To keep a drone's compass away from its power leads, the antenna must sit 80 to 130 mm above the upper of two hub plates, on a post that this task covers. Heights count from the floor of the foot's socket, which is 8.1 mm wide and 22 mm deep with an M3 set screw entering from the rear at 12 mm: the upper plate's top is at 40 mm with an 8.2 mm steadying hole, and the antenna's seat slips over the post's upper end with an 8.1 mm socket, 17 mm deep, its top face 4 mm above the post's end. A careless push of 30 N may strike the antenna 6 mm above that face, outdoors in spray; 400 posts a year.

Both sockets call for 8 mm outside, which leaves length, wall and metal to settle. A length of 126 mm puts the antenna's face at 130 mm, or 90 mm above the upper plate, inside the range asked for.

The push bends the post most where it leaves the plate: 30 N x 96 mm = 2.9 N m. A 1 mm wall gives 34 mm³ of section, so the stress is 84 MPa, well within 6061-T6. This alloy is also non-magnetic, as the compass above needs. Anodising covers it against spray.

Drawn tube needs only a saw cut and one cross-hole. The hole is 3.1 mm and goes through the rear wall alone, 12 mm from the lower end. The set screw passes it and bears on the front wall, so the post can neither turn nor lift.

The model, in FreeCAD:

```python
"""Mast."""

import FreeCAD as App
import Part
from FreeCAD import Vector

PIN_HOLE = 3.1  # the tip of an M3 screw keys a tube
MAST_D = 8
MAST_BORE = 6
MAST_L = 126
MAST_KEY_AT = 12

mast = Part.makeCylinder(MAST_D / 2, MAST_L)
mast = mast.cut(Part.makeCylinder(MAST_BORE / 2, MAST_L))
mast = mast.cut(
    Part.makeCylinder(PIN_HOLE / 2, MAST_D, Vector(0, 0, MAST_KEY_AT), Vector(0, 1, 0))
)

result = mast
Part.show(result)
```
